A crawler's track is tightened by pumping grease between a fixed ram and a sliding cylinder. You design the ram. Distances are forward from the front face of the bulkhead that it pushes against.

The bulkhead is 25 thick. Its hole is 43 mm round, cut to 35 between two flats, one above the axis and one below. The cylinder's bore is 70.5 mm and 146 deep, with seals for a 70 mm rod. Seal and guide strip reach 51 mm in from its mouth. The mouth travels from 40 to 120, and the ram must stop it at 40.

A grease valve, M16 × 1.5 and 43 mm long outside its thread, has to face a window in the side wall. The window extends from 8 to 112, and the wall is 110 mm from the axis. The ram mustn't turn, or fall out during assembly, but should be free to follow the cylinder.

Peak force is 108 kN, at 280 bar. Mud gets in. 240 a year.

All the main surfaces are round, so I turn it from C45. The ram is ground and hard chromed, because a seal slides on it in dirty surroundings.

The ram is 69.94 mm thick and 140 long. With the cylinder fully forward 60 mm stays inside, past the guide strip's end at 51. Fully back, it ends 6 mm short of the bottom.

Behind it a foot, 90 mm across and 40 long, stops the cylinder and spreads the force on the bulkhead: 108,000 N over some 4,760 mm² is 23 MPa.

A 40 mm spigot with flats 32 apart goes through the bulkhead. Its 1.5 mm of play all round lets the ram line up with the cylinder, while the flats keep the valve toward the window. A cross hole for an 8 mm pin, just behind the bulkhead, keeps the ram in place.

The valve screws into a spot face on the foot's side, 24 mm forward. From there a 16 mm bore leads to the ram's end.

The part in CadQuery (millimetres):

```python
"""Grease piston."""

import cadquery as cq

SIDES = (-1, 1)  # the spigot's two flats
FOOT_L, FOOT_D, RAM_D, RAM_L, RAM_PLAY = 40, 90, 70, 140, 0.06  # made for 360 bar; the peak is 280
RAM_SPIGOT_D = 40
RAM_SPIGOT_AF = 32
RAM_SPIGOT_L = 48
RAM_NOSE = 7
FOOT_PIN_D = 8
FOOT_PIN_AT = -30
GREASE_BORE, VALVE_AT, VALVE_FLAT, VALVE_SPOT_D = 16, 24, 40, 28


def piston_section():
    ram, end = (RAM_D - RAM_PLAY) / 2, FOOT_L + RAM_L
    return cq.Workplane("XZ").polyline([
        (0, -RAM_SPIGOT_L),
        (RAM_SPIGOT_D / 2 - RAM_NOSE, -RAM_SPIGOT_L),
        (RAM_SPIGOT_D / 2, -RAM_SPIGOT_L + RAM_NOSE),
        (RAM_SPIGOT_D / 2, 0),
        (FOOT_D / 2 - 1, 0),
        (FOOT_D / 2, 1),
        (FOOT_D / 2, FOOT_L - 1),
        (FOOT_D / 2 - 1, FOOT_L),
        (ram, FOOT_L),
        (ram, end - 6),
        (ram - 2, end),
        (0, end),
    ]).close()


end = FOOT_L + RAM_L
flats = (
    cq.Workplane("XY", origin=(0, 0, -RAM_SPIGOT_L))
    .pushPoints([(0, s * (RAM_SPIGOT_AF + 10) / 2) for s in SIDES])
    .box(RAM_SPIGOT_D, 10, RAM_SPIGOT_L, centered=(True, True, False))
)
pin_hole = (
    cq.Workplane("XZ", origin=(0, 0, FOOT_PIN_AT))
    .circle(FOOT_PIN_D / 2)
    .extrude(RAM_SPIGOT_D, both=True)
)
valve = cq.Workplane("YZ", origin=(VALVE_FLAT, 0, VALVE_AT))

piston = (
    piston_section()
    .revolve(360, (0, 0, 0), (0, 1, 0))
    .faces(">Z")
    .workplane(origin=(0, 0, end))
    .hole(GREASE_BORE, end - VALVE_AT + 8)
    .cut(flats)
    .cut(pin_hole)
    .cut(valve.circle(VALVE_SPOT_D / 2).extrude(10))
    .cut(valve.circle(8).extrude(-18))  # M16 x 1.5
    .cut(valve.circle(14.5 / 2).extrude(-VALVE_FLAT))
)

result = piston
```
